In a robot joint, a sensor behind the motor has to read the angle of the gear's output, and this part carries the output's turning to a small magnet there. It is glued into the centre of the output hub, which is 14 mm long and is bored to suit. From the hub's far face as datum, the motor's hollow shaft runs from 29.5 to 70 mm, with a 4.6 mm bore, and spins 100 times as fast as the output. The magnet is a ring, 6 mm across and 3 thick with a 2 mm bore; it is magnetised across, must stand just clear of the shaft's end, and its field must not be disturbed. 200 are needed a year, and the load is negligible.

The part has to pass through a spinning bore without touching it and must not draw off the magnet's field. Drawn stainless 303 is hardly magnetic and comes straight and to size, so the outside needs no machining.

At 4 mm it leaves 0.3 mm a side in the shaft. The full diameter ends 70.3 mm from the datum, 0.3 beyond the shaft, and that shoulder seats the magnet clear of it.

The only turned feature is a spigot of 1.96 mm for the magnet's bore. It is 2.5 mm long, so it stays 0.5 below the magnet's face. At the other end the plain bar has 14 mm of length to be glued in the hub. The hub's bore is 4.05 mm and the bar, at h9, 3.97 to 4 mm, so the glue alone doesn't hold it true: with 0.08 mm of play it can lean 0.08 / 14 x 63 = 0.36 mm at the shaft's far end, where a bar of 3.97 mm has 0.315 mm of room. A jig must therefore hold its free end within 0.1 mm of the hub's axis until the glue has set.

CAD program (CadQuery, mm):

```python
"""Encoder rod. The datum, the hub's far face, lies at z = 15; the magnet's end is up."""

import cadquery as cq

SLIP = 0.04  # a spigot is so much under its bore
BEARING_Z = (3, 18)
ENCODER_ROD_D = 4
ENCODER_ROD_Z = (BEARING_Z[1] - 3, 85.3)
JOINT_MAGNET = (2, 6, 3)

low, top = ENCODER_ROD_Z

# drawn bar, h9
result = (
    cq.Workplane("XY", origin=(0, 0, low))
    .circle(ENCODER_ROD_D / 2)
    .extrude(top - low)
    .faces(">Z")
    .workplane()
    .circle((JOINT_MAGNET[0] - SLIP) / 2)
    .extrude(JOINT_MAGNET[2] - 0.5)
)
```
